While a washer turns slowly, a wafer cassette must not slide off the back of its shelf. This low stop prevents that. Measured from the shelf's pivot axis, the seated cassette's back is at 110 mm and the shelf's rear edge at 125 mm; that edge is 144 mm wide. The cassette's back consists of two upright walls, 6 mm thick, whose outer faces are 62 mm from the centre line. Operators lift the cassette in over the stop, with 57 mm of free height at the tightest shelf, and may push against it with 50 N. The shelves are 3 to 8 mm thick and can be pierced where needed. It is all washed at 60 °C, and 360 stops are used a year.

A solid lip would hold water and shade the cassette from the spray, so I bend a U from 6 mm round 316L bar. It has no edges to scrape plastic, and drops run off it.

The legs are 132 mm apart, so the hoop spans both of the cassette's walls and still fits the 144 mm rear edge. Standing 117 mm from the pivot, it leaves 4 mm of play behind the cassette.

The bar's centre line is 24 mm above the feet. With the feet 3 mm down in the shelf's holes and welded, the top stands 24 mm above the shelf, which leaves 33 mm of the free height for lifting. A 50 N push gives each leg about 530 N mm, or 25 MPa. The bends have a 10 mm radius on the centre line, easy for this bar.

The part in FreeCAD (millimetres):

```python
"""Carrier hoop. Keeps a carrier on its shelf at washing speed; the carrier is lifted in over it."""

import math

import FreeCAD as App
import Part
from FreeCAD import Vector

HOOP_D = 6
HOOP_SPAN = 132
HOOP_H = 24
HOOP_R = 10


def hoop(d, span, high, r):
    """Round bar bent to a U, with its feet on z = 0 along y."""
    y = span / 2
    k = r * (1 - math.sqrt(0.5))  # from the sharp corner to the middle of the bend, along y and z
    path = Part.Wire([
        Part.makeLine(Vector(0, -y, 0), Vector(0, -y, high - r)),
        Part.Arc(Vector(0, -y, high - r), Vector(0, -y + k, high - k), Vector(0, -y + r, high)).toShape(),
        Part.makeLine(Vector(0, -y + r, high), Vector(0, y - r, high)),
        Part.Arc(Vector(0, y - r, high), Vector(0, y - k, high - k), Vector(0, y, high - r)).toShape(),
        Part.makeLine(Vector(0, y, high - r), Vector(0, y, 0)),
    ])
    section = Part.Wire([Part.makeCircle(d / 2, Vector(0, -y, 0))])
    return path.makePipeShell([section], True, False)


result = hoop(HOOP_D, HOOP_SPAN, HOOP_H, HOOP_R)
Part.show(result)
```
